The hand holds this grip while it turns a pasta machine's crank, so it must spin freely on an 8 mm steel rod. Measure from the grip's inner end. A cross pin through the rod, 2.5 mm thick and 12 mm long, is centred at 1.25 mm and stops the grip moving inward. A washer 16 mm in diameter has its near face at 32.3 mm and stops it moving outward. Behind the washer a retaining cap, also 16 mm across, reaches to 40.2 mm, and the hand should not touch it.

The push is about 37 N, from fingers that may be floury or greasy. Production is 100,000 a year.

A light, warm handle that turns slowly on steel can be moulded in one piece of PP, with its own bearing.

The inner end has a 2.8 mm deep recess that hides the pin and turns round it. From its floor a sleeve with an 8.3 mm bore, widening a little for draft, runs to 32 mm. That leaves 0.3 mm of float at the pin and 0.3 mm at the washer.

Around the sleeve the grip is a hollow shell, 75 mm long and open at the outer end. Its inside is about 19 mm wide, so washer and cap sit deep in it, away from the palm. The hollow also keeps the walls between 1.5 and 2.6 mm beside the ribs, which limits sink marks.

Outside, the nose widens from 17.5 to 24 mm over 25 mm. Eight ribs, 27 mm across and 41 mm long, then keep floury fingers from slipping. The mould parts where the ribs begin.

The part in CadQuery (millimetres):

```python
"""Grip."""

import cadquery as cq

CROSS_PIN_D = 2.5
CROSS_PIN_L = 12
GRIP_L = 75
GRIP_NOSE = 17.5
GRIP_D = 24
GRIP_END = 23
GRIP_CONE = 25
RIBS, RIB_W, RIB_D, RIB_L = 8, 4.5, 27, 41
GRIP_WALL, GRIP_BORE, GRIP_PLAY, SLEEVE_D, SLEEVE_L = 2, 8.3, 0.3, 12.6, 32
NOSE_SINK = CROSS_PIN_D + GRIP_PLAY


def turned(points):
    """A body of revolution about Z, from (radius, height) corners."""
    return cq.Workplane("XZ").polyline(points).close().revolve(360, (0, 0, 0), (0, 1, 0))


r, end = GRIP_D / 2, GRIP_END / 2
nose, sleeve, sink, floor = GRIP_NOSE / 2, SLEEVE_D / 2, CROSS_PIN_L / 2 + 0.5, NOSE_SINK + GRIP_WALL

rib = cq.Sketch().rect(3.2, RIB_W).vertices().fillet(0.9)
ribs = (
    cq.Workplane("XY")
    .polarArray(RIB_D / 2 - 1.6, 0, 360, RIBS)
    .placeSketch(rib)
    .extrude(RIB_L, taper=0.6)
    .translate((0, 0, GRIP_CONE))
)

outer_rim = cq.selectors.RadiusNthSelector(-1)
grip = (
    turned([(GRIP_BORE / 2, NOSE_SINK), (sink, NOSE_SINK), (sink + 0.1, 0), (nose, 0), (r, GRIP_CONE), (end, GRIP_L), (end - GRIP_WALL + 0.5, GRIP_L),
            (r - GRIP_WALL - 0.6, GRIP_CONE), (sleeve + 1.6, floor), (sleeve + 0.3, floor), (sleeve, SLEEVE_L), (GRIP_BORE / 2 + 0.3, SLEEVE_L)])
    .faces("<Z").edges(outer_rim).fillet(1)
    .faces(">Z").edges(outer_rim).fillet(1)
    .union(ribs)
)

result = grip
```
